- Takes a belt's drive into the reducer that tilts a robot's wrist.
- Datum: outer face of the outer bearing; distances run inward.
- Outer bearing 8 x 16 x 5 mm at 0 to 5. Its inner ring must be fixed on the shaft.
- Lip seal for a 10 mm shaft at 7 to 11.
- Reducer's wave generator, 8 mm keyed bore, at 17.5 to 31.5. It needs a stop at 17.5.
- Inner bearing, same size, at 37 to 42. The shaft must slide in it. Gears turn beyond 49.
- Outward of the datum, a keyed pulley with 8 mm bore, 16.5 mm long. The belt pulls with 67 N, 5.75 mm out.
- Both keys are 3 x 3 x 10 mm and stand out 1.2 mm.
- 0.8 N m at peak, 3,000 rpm, greased. 400 a year.

The bought parts fix an 8 mm shaft with a 10 mm land for the seal. That land runs from 5 to 17.5 mm, so its ends also serve as stops for the outer bearing and the wave generator.

The belt puts 67 x 45.25 / 37 = 82 N on the outer bearing. Bending there is 67 x 8.25 = 550 N mm, or 11 MPa in 8 mm. So strength doesn't decide the steel; the bearing seats, seal land and key seats do. I turn it from 42CrMo4 bar, sold at 30 HRC, and grind it after the key seats are milled. It needs no hardening afterwards.

The outer bearing's seat is 8.004 mm for a light press. All other 8 mm lengths are 7.99 mm, so the inner bearing floats and the parts slide on. Both key seats are 1.8 mm deep. The shaft is 59.5 mm long and ends 1 mm past the inner bearing.

The model, in build123d:

```python
"""Input shaft of the wrist's tilt joint, J5. The brief's datum is z = 60, and +z points outward, toward the pulley."""

import math
from collections import namedtuple
from build123d import *

SLIDING = 0.01
TIGHT = 0.004
Gear = namedtuple("Gear", "d length ring spline cup outer_circle outer_count inner_circle inner_count m o_ring face_ring")
SIZE_17 = Gear(80, 26.5, 19, 60, 43, 74, 12, 54, 16, 3, (63, 1.5), (46, 1))
SPLINE_PILOT = 2
WAVE_WIDTH = 7
WAVE_HUB = 7
Key = namedtuple("Key", "side out length")  # DIN 6885 A; out: how far it stands out of its shaft
KEY_3 = Key(3, 1.2, 10)
B688 = (8, 16, 5, 10.6)
SEAL = (10, 16, 4)
FORK_GAP = 45
J5_SEAT = FORK_GAP - SIZE_17.length
OUTER_BEARING = 60


def prism(plane, outline, z0, z1, mode=Mode.ADD, taper=0):
    extrude(plane.offset(z0) * outline, abs(z1 - z0), dir=plane.z_dir * math.copysign(1, z1 - z0), taper=taper, mode=mode)


def spun(plane, points, mode=Mode.ADD):
    """A profile of (r, z) or (r, z, corner radius), revolved about a plane's normal."""
    with BuildSketch(Plane(plane.origin, plane.x_dir, -plane.y_dir)) as profile:
        Polygon(*[p[:2] for p in points], align=None)
        for r, z, corner in (p for p in points if len(p) > 2):
            fillet(profile.vertices().sort_by_distance((r, z, 0))[0], corner)
    revolve(profile.sketch, Axis(plane.origin, plane.z_dir), mode=mode)


def outline_of(steps, sign=1, edge=0.3):
    """The (r, z) line of a stepped outside (sign 1) or bore (sign -1), with its free edges broken."""
    start, (d, _) = steps[0], steps[1]
    points = [(d / 2 - sign * edge, start), (d / 2, start + edge)]
    for (a, z), (b, _) in zip(steps[1:], steps[2:]):
        if abs(a - b) < 4 * edge:
            points += [(a / 2, z - edge), (b / 2, z)] if sign * (b - a) > 0 else [(a / 2, z), (b / 2, z + edge)]
        elif sign * (b - a) > 0:
            points += [(a / 2, z), (b / 2 - sign * edge, z), (b / 2, z + edge)]
        else:
            points += [(a / 2, z - edge), (a / 2 - sign * edge, z), (b / 2, z)]
    d, end = steps[-1]
    return points + [(d / 2, end - edge), (d / 2 - sign * edge, end)]


def turned(outside, inside=None):
    bore = outline_of(inside, -1) if inside else [(0, outside[0]), (0, outside[-1][1])]
    spun(Plane.XY, outline_of(outside) + bore[::-1])


def key_floor(d, key, z):
    """The floor of a key's seat in a shaft."""
    return Plane((d / 2 + key.out - key.side, 0, z), (0, 0, 1), (1, 0, 0))


def key_outline(key):
    with BuildSketch() as outline:
        SlotOverall(key.length, key.side)
    return outline.sketch


SHAFT_END = 76.5
JOURNAL = B688[0] + TIGHT
SLIP = B688[0] - SLIDING
WAVE_END = SPLINE_PILOT + 0.5  # from the circular spline's face to the wave generator
J5_HUB = FORK_GAP - WAVE_END - WAVE_WIDTH - WAVE_HUB
J5_INNER = J5_SEAT - 0.5
J5_SHAFT = [J5_INNER - 1, (SLIP, FORK_GAP - WAVE_END), (SEAL[0], OUTER_BEARING - B688[2]), (JOURNAL, OUTER_BEARING), (SLIP, SHAFT_END)]
PULLEY_KEY = (8, KEY_3, SHAFT_END - 6)
J5_KEYS = [(8, KEY_3, J5_HUB + 6), PULLEY_KEY]
steps = J5_SHAFT
keys = J5_KEYS

with BuildPart() as piece:
    turned(steps)
    for d, key, z in keys:
        prism(key_floor(d, key, z), key_outline(key), 0, key.side, Mode.SUBTRACT)

result = piece.part
```
